- A robot's round head needs a cover over each ear. It hides the screws of the band beneath and completes the head's sphere.
- Datum: the head's centre; x out through the ear, y back, z up, in mm.
- The band's outside follows a sphere of radius 130 and ends in a flat face at x 110. A round recess of 124 diameter goes down to x 107.
- Two button heads, 5.7 across and 1.7 high, stand on the recess's floor at y ±53, z 1.
- An inner bar has M3 threads from x 102.4 inward, at y ±22, z 1. Band and head shell have clearance holes there.
- It must come off from outside, because it gives access to the band.
- Loads are stray balls and hands. Indoor use.
- Make four a year, the same for both ears.

The sphere sets the outside: a cap of radius 130 from x 110 outward, 139 mm across at its rim and 20 mm high. Its rim lies on the band's flat face. A spigot of 123.6 mm enters the 124 mm recess and centres it with 0.2 mm all round.

Inside, the cap is hollow to a 2 mm dome, over a room 119 mm wide. That clears the band's screw heads, which reach 56 mm from the middle.

Two columns of 10.5 mm run down to the recess's floor, so that the M3 × 12 screws clamp solid material and don't pull on the dome. The heads sit about 19 mm deep in 6.5 mm wells, and 5.4 mm of thread enters the bar.

Dome, spigot and deep wells come out in one piece by resin printing, with no mould for four caps a year. It is then painted.

CAD program (FreeCAD, mm):

```python
"""Ear cap, drawn with the head's centre at z = 1516 and x out through the ear; at the end it is turned 30 degrees about z."""

import FreeCAD as App
import Part
from FreeCAD import Vector

HEAD_Z = 1516
THIN_PLATE = 6
WALL = 2
X = Vector(1, 0, 0)

CLEARANCE = 3.4
CAP_HEAD = 5.5

ASKEW = 30  # a round cover that is wider than the resin printer's vat stands diagonally in it, and is drawn so

BAR_Z = 1514
HEAD_R = 128
FACE_HALF = 105
EAR_X = 110
EAR_POINTS = [(y, BAR_Z + THIN_PLATE / 2) for y in (-22, 22)]
SCREW_X = FACE_HALF + 2 * WALL
GRIP = 3 * WALL
SINK = 22
FRAME_R = HEAD_R + 2
EAR_SEAT_D = 124


def disc(diameter, x0, x1, y=0, z=HEAD_Z):
    """A round solid along x, from x0 to x1."""
    return Part.makeCylinder(diameter / 2, x1 - x0, Vector(x0, y, z), X)


def ball(radius):
    """A sphere round the head's centre, with its poles at the ears."""
    return Part.makeSphere(radius, Vector(0, 0, HEAD_Z), X)


def between(x0, x1):
    return Part.makeBox(x1 - x0, 280, 280, Vector(x0, -140, 1380))


def posts(diameter=10.5):
    """The columns by which a cover stands on its frame."""
    return [disc(diameter, SCREW_X - GRIP, SCREW_X + SINK + 1, y, z) for y, z in EAR_POINTS]


def clearance_holes():
    holes = []
    for y, z in EAR_POINTS:
        free = disc(CLEARANCE, SCREW_X - GRIP, SCREW_X, y, z)
        head = disc(CAP_HEAD + 1, SCREW_X, SCREW_X + SINK, y, z)
        holes.append(free.fuse(head))
    return holes


cap = ball(FRAME_R).common(between(EAR_X, 140))
cap = cap.fuse(disc(EAR_SEAT_D - 0.4, FACE_HALF + WALL, EAR_X)).removeSplitter()

hollow = ball(FRAME_R - WALL).common(disc(EAR_SEAT_D - 5, 100, 140))
for post in posts():
    hollow = hollow.cut(post)
cap = cap.cut(hollow)

for hole in clearance_holes():
    cap = cap.cut(hole)
cap = cap.removeSplitter()

result = cap.rotated(Vector(0, 0, 0), Vector(0, 0, 1), ASKEW)
Part.show(result)
```
